- A wafer robot's arm has two fixed belt pulleys, each on a hollow steel post. Thin lines rise in the post and must turn outward over the pulley without rubbing on metal.
- Datum: the pulley's top face and its axis.
- Pulley: a pocket 22 mm across and 5 deep, with a 12 mm bore in its floor. Nothing may stand above the top face.
- Post: ends 5.2 down; bore 7, opened to 9.4 by its rounded mouth.
- Lines: a tube and a lead, 2 mm each, and an earth wire of 1.5. Tube and lead bend at a radius of 20 and then run level, 4.5 above the top face.
- The arm twists them by up to 220°, around the clock, close to open wafers.
- Yearly need: 50.

A bend of 20 mm radius that ends 4.5 above the pulley begins 15.5 below its top face. By the time a line passes that face it has moved sideways by 20 − √(20² − 15.5²) = 7.4 mm. A straight hole as wide as the post's bore would force it into a much sharper bend, so the opening must widen upward.

The part is a ring with a conical inside, 8.4 mm across at the throat and 19 at the top. The throat is narrower than the post's rounded mouth, so it covers the steel rim. The cone's upper edge is rounded to 1.5 mm, since the lines lean outward there as the arm turns.

It is turned from acetal rod, which is smooth and kind to the jackets, and 50 a year would never pay for a mould. The outside is 22.06 mm, 0.06 larger than the pocket, so it holds by its press fit. At 5 mm high it lies flush.

The part in CadQuery (millimetres):

```python
"""Line funnel. Pressed flush into a pulley."""

import cadquery as cq

FUNNEL, FUNNEL_BORE, BUSH_TIGHT = (22, 5), (8.4, 19), 0.06  # a funnel in each fixed pulley lets the lines leave the post at 20 radius

r, depth, (throat, mouth) = (FUNNEL[0] + BUSH_TIGHT) / 2, FUNNEL[1], [d / 2 for d in FUNNEL_BORE]

funnel = (
    cq.Workplane("XZ")
    .polyline([(throat, -depth), (r, -depth), (r, 0), (mouth, 0), (throat, 0.6 - depth)])
    .close()
    .revolve(360, (0, 0, 0), (0, 1, 0))
    .faces(">Z")
    .edges(cq.selectors.RadiusNthSelector(0))
    .fillet(1.5)
)

result = funnel
```
